A fan's aluminium rotor needs a seat for its steel shaft, and this part is cast into the rotor's dome to provide it. Along the axis, with 0 at the shaft's shoulder, the shaft's 15.04 h6 end reaches from 0 to 30 mm. The inner ring of a 17 mm bearing, 22.8 mm across its outside, also stops against this part at 0; the shields and outer ring beyond it must stay free. Aluminium surrounds the part from 14 to 35 mm. The shaft is pressed in with up to 30 kN, and in service the joint carries 130 N along the axis at up to 95 °C. Nothing else holds the rotor on. The fan is built 20,000 times a year.

Boring the aluminium itself would save a part, but from 20 to 95 °C a 15 mm aluminium bore grows about 0.012 mm more than the shaft. The loosest fit has only 0.011 mm of grip. A steel bush grows with the shaft and keeps the fit.

It is turned from free-cutting steel, since nearly every face is a lathe cut. A neck 4 mm wide and 32 mm across lies between a 36 mm body and a 39 mm head. Aluminium fills it and locks the bush both ways along the axis.

The nose reaches out of the casting as far as the bearing. Its end face is 22 mm across, so it touches only the inner ring, and it widens to 28 mm behind that. The 15 H7 bore is chamfered at both ends, and the front opens in a cone 4.5 mm deep. The bush is cast in with stock left in the bore, which is finished only afterwards, in one holding with the rotor's core. A bore finished before casting could be squeezed out of tolerance by the shrinking aluminium, and would not run true with the core.

The model, in FreeCAD:

```python
"""Rotor bush. The shaft's shoulder and the front bearing's inner ring both stop on its nose.

The nose's end face, 0 in the brief, lies at z = 107 here, and +z points to the shaft's end.
The bore is drawn as finished after casting. The 36 mm body is drawn without its knurl, which keeps it from turning in the aluminium.
"""

import FreeCAD as App
import Part
from FreeCAD import Vector

BUSH_R, BUSH_TOP, CONE_R, CONE_FLOOR_R, SHAFT_TOP = 19.5, 141.5, 16, 12, 137
BUSH_Z = 107
ABUTMENT_R = 11
NOSE_R = 14
HUB_Z = 121
KNURL_R, NECK_R, NECK_Z, NECK_W = 18, 16, 134, 4
SHAFT_D = 15


def section(*corners):
    """A half section to revolve, from corners (r, z)."""
    points = [Vector(r, 0, z) for r, z in corners]
    return Part.Face(Part.makePolygon(points + points[:1]))


stock = 0

bore = SHAFT_D / 2
bush = section((bore - stock, BUSH_Z + 0.3 + stock), (bore + 0.3, BUSH_Z), (ABUTMENT_R, BUSH_Z), (NOSE_R, BUSH_Z + NOSE_R - ABUTMENT_R),
               (NOSE_R, HUB_Z), (KNURL_R, HUB_Z), (KNURL_R, NECK_Z), (NECK_R, NECK_Z), (NECK_R, NECK_Z + NECK_W),
               (BUSH_R, NECK_Z + NECK_W), (BUSH_R, BUSH_TOP), (CONE_R, BUSH_TOP), (CONE_FLOOR_R, SHAFT_TOP),
               (bore + 0.5, SHAFT_TOP), (bore - stock, SHAFT_TOP - 0.5 - stock)).revolve(Vector(0, 0, 0), Vector(0, 0, 1), 360)

result = bush
Part.show(result)
```
